Job: the bearing at each end of a flat aluminium swing link, on a hand tool that is washed daily and cannot be oiled. 8,000 a year.

From the rail's top face upward: a fixed steel sleeve, 6 mm outside, stands 8.4 mm high and is capped by a screw head 8 mm across. The link is 3.04 mm thick with a 9 mm hole. A plastic thrust washer, 16 across, 1.6 thick and bored 9 mm, lies between link and rail.

The link swings 25° by hand. Up to 12 N presses down at its far end, 70 mm away, so the bearing must resist tilting. Leave 0.3 to 0.5 mm of end play. Link, washer and bearing should go onto the sleeve as one unit.

Running dry and wet on steel points to acetal, moulded as a flanged bush.

Tilt matters more than direct load: 12 N at 70 mm is 0.84 N m. I therefore use nearly the whole sleeve. The bush is 8.0 mm high, which leaves 0.4 mm of end play. The lead takes 0.4 mm of the bore, so 7.6 mm bears on the sleeve, and the moment gives a peak of about 6 × 840 / (6 × 7.6²) = 14.5 MPa at the ends of the bore. That is acceptable for slow movement by hand.

The stem is 9.1 mm across and 4.8 mm long. It presses through the link's 9 mm hole and on into the washer, so the three stay together. The flange, 18 mm across and 3.2 mm thick, spreads the load on the link's upper face.

The bore is 6.25 mm, free on the 6 mm sleeve but narrower than the screw head, which keeps the bush on. Leads of 0.4 mm at the stem's end start both the press fit and the sleeve.

CAD program (FreeCAD, mm):

```python
"""Pivot bush. It turns with the link on the steel sleeve; z = 0 is the end of its stem."""

from math import radians, tan

import FreeCAD as App
import Part
from FreeCAD import Vector

DRAFT = 1  # outer faces of mouldings
SWING_HOLE = 9
SLEEVE_L = 9
SLEEVE_SINK = 0.6
PIVOT_PLAY = 0.4  # end play of the bush on the sleeve
BUSH_H = SLEEVE_L - SLEEVE_SINK - PIVOT_PLAY
BUSH_D, BUSH_FLANGE_H = 18, 3.2
BUSH_BORE, BUSH_LEAD, BUSH_GRIP = 6.25, 0.4, 0.1  # the stem is pressed through the link and into the washer
BUSH_STEM_H = BUSH_H - BUSH_FLANGE_H


def lean(length, angle=DRAFT):
    """What a drafted face gains over its length."""
    return length * tan(radians(angle))


bore, stem = BUSH_BORE / 2, (SWING_HOLE + BUSH_GRIP) / 2
edge = (BUSH_D / 2 - lean(BUSH_FLANGE_H), BUSH_H)
section = [(bore, BUSH_LEAD), (bore + BUSH_LEAD, 0), (stem - BUSH_LEAD, 0), (stem, BUSH_LEAD), (stem, BUSH_STEM_H), (BUSH_D / 2, BUSH_STEM_H), edge, (bore, BUSH_H)]
profile = Part.makePolygon([Vector(x, 0, z) for x, z in section + section[:1]])
bush = Part.Face(profile).revolve(Vector(0, 0, 0), Vector(0, 0, 1), 360)
rim = [
    e for e in bush.Edges
    if isinstance(e.Curve, Part.Circle)
    and abs(e.Curve.Radius - edge[0]) < 1e-4
    and abs(e.Curve.Center.z - edge[1]) < 1e-4
]
bush = bush.makeFillet(0.6, rim)

result = bush
Part.show(result)
```
